Carbon thread is flashed off by current pulses in a vacuum coater. This part leads the current through the source's flange and holds one end of the thread. Sizes in mm along its axis; z 0 is the flange's seal face, minus is vacuum.

- 30 A pulses for a tenth of the time, like 9.5 A steady; the thread glows white.
- The thread is pressed on its end at z −20 by a 10 mm disc, 2.5 thick, under an M3 × 8 screw that is undone for every new thread. The screw is drilled along its length, so that a blind hole under it pumps out.
- Two insulating bushes, bore 6.1, have their end faces, 12 across, at z −8 and 24. An O-ring 6 × 2 seals at z 8.
- Outside, a spring pulls with 660 N through an M6 nut. With a cable eye and second nut, the stack ends at z 37.5.
- An earthed plate at z −12 to −12.9 has a 13 hole round it, and lifts off toward the thread.
- Five per machine, 1,500 a year.

Current and heat both leave along this piece, and it lives in high vacuum, so it is oxygen-free copper, turned from bar.

The stem is 6 mm, to suit the bushes and O-ring, and smooth where the ring seals. Its M6 thread begins only at z 20 and runs to 40, a little past the nuts. Its 20 mm² carries 30 A at 1.5 A/mm², and the spring's 660 N at 33 MPa.

A collar 14 mm across and 2 thick takes that pull on the inner bush's face. Below it the post is 10 mm, as wide as the clamping disc, and keeps 1.5 mm from the plate's hole all round.

Copper threads wear out quickly under a screw that is undone so often. The end is therefore tapped larger, 7 mm deep, for a steel wire insert. Flats 8 mm apart, from z −18 to −12, let a spanner hold the post, so that neither nut nor clamp screw turns it in its seal.

The part in build123d (millimetres):

```python
"""Electrode."""

from build123d import *

Z = Vector(0, 0, 1)
SIDES = (-1, 1)  # left, right
CUT = Mode.SUBTRACT
PITCH = {2: 0.4, 3: 0.5, 4: 0.7, 5: 0.8, 6: 1, 8: 1.25, 10: 1.5, 12: 1.75, 16: 2}  # coarse threads
RUN_OUT = 3
INSERTS = {3: (3.65, 6), 5: (6.04, 10)}  # DIN 8140 wire inserts, in the threads that the operator undoes: tapped size and length


def at(point, way=Z, x_dir=None):
    """The place at a point whose z axis runs along way."""
    return Plane(origin=point, x_dir=x_dir, z_dir=way).location


TARGET_Z = -20
PILOT_H = 4
ELECTRODE_BUSH = (12, 4)
ELECTRODE_TOP = 40
COLLAR_Z = -PILOT_H - ELECTRODE_BUSH[1]
ELECTRODE_D, ELECTRODE_STEM, ELECTRODE_COLLAR = 10, 6, (14, 2)
ELECTRODE_FLATS = 8
ELECTRODE_FLATS_Z = (-18, -12)


def block(x0, x1, y0, y1, z0, z1, mode=Mode.ADD):
    with Locations(((x0 + x1) / 2, (y0 + y1) / 2, (z0 + z1) / 2)):
        Box(abs(x1 - x0), abs(y1 - y0), abs(z1 - z0), mode=mode)


def rod(d, z0, z1, places=((0, 0),), mode=Mode.ADD):
    with Locations(*[(x, y, (z0 + z1) / 2) for x, y in places]):
        Cylinder(d / 2, abs(z1 - z0), mode=mode)


def drill(d, points, way, depth, mode=CUT):
    with Locations(*[at(point, way) for point in points]):
        rod(d, 0, depth, mode=mode)


def core(d, pitch=None):
    return round(d - (pitch or PITCH[d]) + 0.001, 1)


def tap(d, points, way, depth, pitch=None, run_out=RUN_OUT):
    """Blind threads, with their core holes drilled further."""
    drill(d, points, way, depth)
    drill(core(d, pitch), points, way, depth + run_out * (pitch or PITCH[d]))


def tap_for_insert(size, points, way, depth):
    tap(INSERTS[size][0], points, way, depth, PITCH[size])


def level(z, places=((0, 0),)):
    return [(x, y, z) for x, y in places]


def lead_in(part, size, *rims):
    """Chamfers the round edges of these (diameter, z)."""
    circles = part.edges().filter_by(GeomType.CIRCLE)
    chamfer([e for e in circles if any(abs(2 * e.radius - d) + abs(e.arc_center.Z - z) < 0.001 for d, z in rims)], size)


with BuildPart() as part:
    rod(ELECTRODE_D, TARGET_Z, COLLAR_Z)
    rod(ELECTRODE_COLLAR[0], COLLAR_Z - ELECTRODE_COLLAR[1], COLLAR_Z)
    rod(ELECTRODE_STEM, COLLAR_Z, ELECTRODE_TOP)
    lead_in(part, 0.6, (ELECTRODE_STEM, ELECTRODE_TOP))
    tap_for_insert(3, level(TARGET_Z), Z, 7)
    for s in SIDES:
        block(-ELECTRODE_D, ELECTRODE_D, s * ELECTRODE_FLATS / 2, s * ELECTRODE_D, *ELECTRODE_FLATS_Z, CUT)  # a spanner holds it against nut and clamp screw

result = part.part
```
